A torch lift is set by hand along an upright T-slot column, then clamped. In each of two slots a piece is needed that takes the clamping screws and keeps the lift straight while they are slack.

Slot, measured in from the column's face:
- opening 8.2 mm wide and 4.5 mm deep;
- behind it a chamber 20.4 mm wide, narrowing to 11.6 mm at its floor, 12.2 mm deep.

Lift plate, measured up from its lowest screw:
- clamping M6 screws at 0 and 182 mm;
- a sprung M6 screw at 21 mm, which stays tight and brakes the slackened lift;
- all of them reach 10.5 mm into the slot.

The clamped lift pushes along the column with 402 N, shared by both slots. The plate must lie flat on the column. Make 600 a year.

One long nut does both jobs, and its three threads are already at the right spacing; separate nuts would each have to be lined up. It is an extruded 6061-T6 nut profile, sawn to 196 mm and tapped M6 at 0, 21 and 182 mm, with 7 mm beyond each end hole.

The shoulders are 13.5 mm wide and pull against the inside of the slot's lips. A 7.8 mm tongue stands in the 8.2 mm opening with 0.2 mm of play each side, and over this length that keeps the lift upright. The tongue is 4 mm high against lips of 4.5, so it stays 0.5 mm below the face and the plate still clamps on the column.

Below the shoulders the bar is 6.4 mm deep, which leaves 1.3 mm to the slot's floor. The screws find 10 mm of thread. At 3 kN that shears the aluminium with about 3,000 / (π × 6 × 10 × 0.75) = 21 MPa.

CAD program (build123d, mm):

```python
"""Slide bar. It runs up the column along x, from its lowest screw; z points out of the slot, from the shoulders' face, which lies 4.5 mm inside the column's."""

from build123d import *

SLOT_BAR_END = 7
SLOT_BAR_TONGUE = 4
SLIDE_BOLT_Z, SLIDE_BOLT_SPAN = 9, 182  # the lowest screw's height above the lift plate's lower edge, and the span to the top one
BRAKE_Z = 30  # the sprung screw's height above the same edge


def slot_nut_section(x, tongue):
    flank = [(4.35, -6.4), (6.75, -4), (6.75, 0), (3.9, 0), (3.9, tongue)]
    with BuildSketch(Plane.YZ.offset(x)) as section:
        Polygon(*flank, *[(-y, z) for y, z in flank[::-1]], align=None)
    return section.sketch


def nut_bar(*holes):
    """A long slot nut: it guides the lift while the clamping screws are slack."""
    with BuildPart() as bar:
        extrude(slot_nut_section(-SLOT_BAR_END, SLOT_BAR_TONGUE), holes[-1] + 2 * SLOT_BAR_END)
        with Locations(*[(x, 0) for x in holes]):
            Hole(6 / 2)
    return bar.part


result = nut_bar(0, BRAKE_Z - SLIDE_BOLT_Z, SLIDE_BOLT_SPAN)
```
